Four leads leave a motor through its rear cap, and this part must hold them. Origin on the motor axis, y outward, h from the stator's rear face.
- Leads: PVC, 1.3 mm, soldered to a board; they pass y = 16.7 at x = ±1.65, in two layers at h = 3.5 and 4.8. They leave as a bundle, two by two.
- Pull: 30 N outward on the bundle; none may reach the solder.
- Board: h = 3.75 to 4.55, rim at y = 18.2, 1.1 mm holes at (±4.7, 16), a 7.2 mm bay from y = 16.55.
- Cap notch: 6.5 mm high, 8.5 mm wide, 10.8 mm wide below y = 19.8; cap surface at y = 21.
- Below: a coil former to y = 18.65 and h = 2.7. Its T-shaped tongue reaches y = 20.5 at the same height, 0.7 mm wide in the stem and 3.2 mm at the end.
- Fitted after soldering.
- 100,000 a year.

Because the leads are already soldered, the guide is open toward the stator and presses over them. Glass-filled PA6 keeps the small ribs stiff, and moulding makes them at no extra work.

Each phase has a 1.2 mm channel. Ribs 0.2 mm high stand on its two sides by turns and narrow it to about 1.0 mm, so they bite into the 1.3 mm leads. The 30 N grip has to be tested. A wedge separates the channels and ends at y = 19.6, where they join in a flared mouth 2.9 mm wide.

The body is 8.2 mm wide at the outside, with 10.5 mm flanges behind the cap's step. They overlap it by about 0.9 mm a side over some 6 mm of height, so 30 N presses with only about 3 N/mm². Two lugs rest on the board, and their 1 mm pegs are heat staked beneath it. The outer end lies 0.5 mm below the cap's surface.

The model, in CadQuery:

```python
"""Lead guide. z = 0 on the end of the stack. It is pressed over the soldered leads and staked to the board.
Its ribbed channels grip each lead from both sides, and its flanges pass their pull on to the rear cap."""

from math import copysign, radians, tan
import cadquery as cq

FRAME = 42
YOKE = 18.7
DEEP_RECESS = 18.7
NOTCH_W, NOTCH_L = 8.5, 6.5
NOTCH_STEP_W, NOTCH_STEP_Y = 10.8, 19.8  # keeps the lead guide in
LINER_PLAY = 0.05
LINER_DRAFT = 0.5
WALL = YOKE - LINER_PLAY  # outer side of the coil former, from the axis
WALL_H = 2.7
PEG_D, PEG_HEAD_D, PEG_HEAD_H = 1, 1.8, 0.5
LEAD_D, CONDUCTOR_D = 1.3, 0.5  # 26 AWG
LEAD_H = 3.5  # the front pair, behind the stack
GUIDE_SINK, GUIDE_PLAY = 0.5, 0.15
MOUTH_W, MOUTH_FLARE = 2.9, 0.3  # takes two leads of 1.3 side by side
COMB_FROM, COMB_W = 16.7, 6.6  # the part of the guide that reaches in over the top coil
LEAD_IN, LEAD_IN_ANGLE = 0.4, 30  # for the leads into the guide, and for the guide into the cap
CHANNEL_W, LEAD_SPREAD = 1.2, 1.65
DIVIDER_END, DIVIDER_R = 19.6, 0.3  # the wedge between the channels
RIB_R, RIB_H, RIB_Y = 0.6, 0.2, (17.3, 18.2, 19.1)  # on the two sides of a channel by turns
TONGUE_PLAY = 0.1
GUIDE_PEG, LUG_W, LUG_R = (4.7, 16), 2.2, 0.5
BOARD_T = 0.8
BOARD_PLAY = 0.5
BOARD_H = LEAD_H + CONDUCTOR_D / 2  # the board's edge lies between the stripped ends of the two pairs
BOARD_TOP = BOARD_H + BOARD_T
LEAD_IN_W = LEAD_IN * tan(radians(LEAD_IN_ANGLE))
UPWARD = (True, False)

GUIDE_FROM, GUIDE_TOP = WALL + GUIDE_PLAY, FRAME / 2 - GUIDE_SINK


def peg(seat, top, staked):
    """Passes through the board from seat to top. Its head is heat staked from a straight end of the same volume."""
    head = copysign(PEG_HEAD_H, top - seat)
    tip = ">Z" if head > 0 else "<Z"
    shank = cq.Workplane(origin=(0, 0, seat)).circle(PEG_D / 2)
    if staked:
        return shank.extrude(top - seat).union(
            cq.Workplane(origin=(0, 0, top))
            .circle(PEG_HEAD_D / 2)
            .extrude(head)
            .faces(tip)
            .edges()
            .fillet(PEG_HEAD_H / 2)
        )
    length = top + head * (PEG_HEAD_D / PEG_D) ** 2 - seat
    return shank.extrude(length).faces(tip).edges().fillet(PEG_D / 4)


GUIDE_PEGS = [GUIDE_PEG, (-GUIDE_PEG[0], GUIDE_PEG[1])]
BOARD_RIM = DEEP_RECESS - BOARD_PLAY
COMB_H, CHANNEL_FLOOR = WALL_H + GUIDE_PLAY, LEAD_H + 1.5 * LEAD_D + 0.05
GUIDE_PARTING = NOTCH_L - GUIDE_PLAY - LEAD_IN


def channel_x(y):
    """The middle of a channel: the two lie apart at the board, and meet in the guide's mouth."""
    mouth = (MOUTH_W - CHANNEL_W) / 2
    return mouth + (LEAD_SPREAD - mouth) * max(GUIDE_TOP - 2 * MOUTH_FLARE - y, 0) / (GUIDE_TOP - 2 * MOUTH_FLARE - COMB_FROM)


def both_sides(points):
    return [*points, *[(-x, y) for x, y in points[::-1]]]


def guide_slot():
    """The steel that forms both channels and their flared mouth, with two ribs on each side; it is wider between the guide's legs."""
    throat = GUIDE_TOP - MOUTH_FLARE
    side = [(channel_x(y) + CHANNEL_W / 2, y) for y in (COMB_FROM - 0.3, throat - MOUTH_FLARE, throat)]
    widening = LEAD_IN_W + CHANNEL_FLOOR * tan(radians(LINER_DRAFT))
    outline = (
        cq.Workplane()
        .polyline(both_sides([*side, (MOUTH_W / 2 + 1, throat + 1), (MOUTH_W / 2 + 1, throat + 2)]))
        .close()
        .offset2D(widening, "intersection")
    )
    section = (
        cq.Sketch()
        .face(outline.val())
        .push(both_sides([(channel_x(y) + CHANNEL_W / 2 + RIB_R - RIB_H, y) for y in RIB_Y[::2]]))
        .circle(RIB_R - widening, mode="s")
        .reset()
        .clean()
    )
    steel = cq.Workplane().placeSketch(section).extrude(COMB_H, taper=LINER_DRAFT)
    for height, taper in ((LEAD_IN, LEAD_IN_ANGLE), (CHANNEL_FLOOR - COMB_H - LEAD_IN, LINER_DRAFT)):
        steel = steel.faces(">Z").wires().toPending().extrude(height, taper=taper)
    flare = (  # flare of the floor
        cq.Workplane("YZ")
        .polyline([(throat - 1, CHANNEL_FLOOR - 1), (GUIDE_TOP, CHANNEL_FLOOR - 1), (GUIDE_TOP, CHANNEL_FLOOR + MOUTH_FLARE)])
        .close()
        .extrude(MOUTH_W / 2 - 0.1, both=True)
    )
    return steel.union(flare)


def guide_divider():
    """The wedge between the two phases, standing on z = 0. Its ribs face the gaps between those of the slot."""
    corners = both_sides([(channel_x(y) - CHANNEL_W / 2, y) for y in (COMB_FROM + GUIDE_PLAY, DIVIDER_END)])
    outline = (
        cq.Sketch()
        .polygon([*corners, corners[0]])
        .vertices()
        .fillet(DIVIDER_R)
        .reset()
        .push(both_sides([(channel_x(y) - CHANNEL_W / 2 - RIB_R + RIB_H, y) for y in RIB_Y[1::2]]))
        .circle(RIB_R)
        .reset()
        .clean()
    )
    wedge = cq.Workplane().placeSketch(outline).extrude(CHANNEL_FLOOR - COMB_H - LEAD_IN, taper=LINER_DRAFT)
    return wedge.faces(">Z").wires().toPending().extrude(LEAD_IN, taper=LEAD_IN_ANGLE)


staked = True

back, (peg_x, peg_y) = (0, 0, GUIDE_PARTING), GUIDE_PEG
leg_w, leg_step_w = NOTCH_W - 2 * GUIDE_PLAY, NOTCH_STEP_W - 2 * GUIDE_PLAY
leg_step_y = NOTCH_STEP_Y - GUIDE_PLAY


def block(width, start, end, height, taper=0):
    """Stands on the parting plane, from start to end along y."""
    return (
        cq.Workplane(origin=back)
        .moveTo(0, start)
        .rect(width, end - start, centered=UPWARD)
        .extrude(height, taper=taper)
    )


guide = (
    block(leg_w, GUIDE_FROM, GUIDE_TOP, TONGUE_PLAY - GUIDE_PARTING, LINER_DRAFT)
    .union(block(leg_step_w, GUIDE_FROM, leg_step_y, TONGUE_PLAY - GUIDE_PARTING, LINER_DRAFT))
    .union(block(COMB_W, COMB_FROM, NOTCH_STEP_Y, COMB_H - GUIDE_PARTING, LINER_DRAFT))
)

# lead-in for the cap's notch
legs_lead_in = (
    cq.Workplane(origin=back)
    .polyline(
        both_sides(
            [
                (leg_step_w / 2, GUIDE_FROM),
                (leg_step_w / 2, leg_step_y),
                (leg_w / 2, leg_step_y),
                (leg_w / 2, GUIDE_TOP),
            ]
        )
    )
    .close()
    .extrude(LEAD_IN, taper=LEAD_IN_ANGLE)
)
guide = guide.union(legs_lead_in).union(block(COMB_W, COMB_FROM, NOTCH_STEP_Y, LEAD_IN, LEAD_IN_ANGLE))

# lugs on the board
lugs = (
    cq.Workplane(origin=back)
    .pushPoints(both_sides([(peg_x, peg_y - LUG_W / 2)]))
    .rect(LUG_W, BOARD_RIM - peg_y + LUG_W / 2, centered=UPWARD)
    .extrude(BOARD_TOP - GUIDE_PARTING)
    .edges("|Z")
    .fillet(LUG_R)
)
guide = guide.union(lugs).union(block(2 * peg_x, COMB_FROM, BOARD_RIM, BOARD_TOP - GUIDE_PARTING))

guide = guide.cut(guide_slot())
guide = guide.union(guide_divider().rotate((0, 0, 0), (0, 1, 0), 180).translate((0, 0, CHANNEL_FLOOR)))
for x, y in GUIDE_PEGS:
    guide = guide.union(peg(BOARD_TOP, BOARD_H, staked).translate((x, y, 0)))

result = guide
```
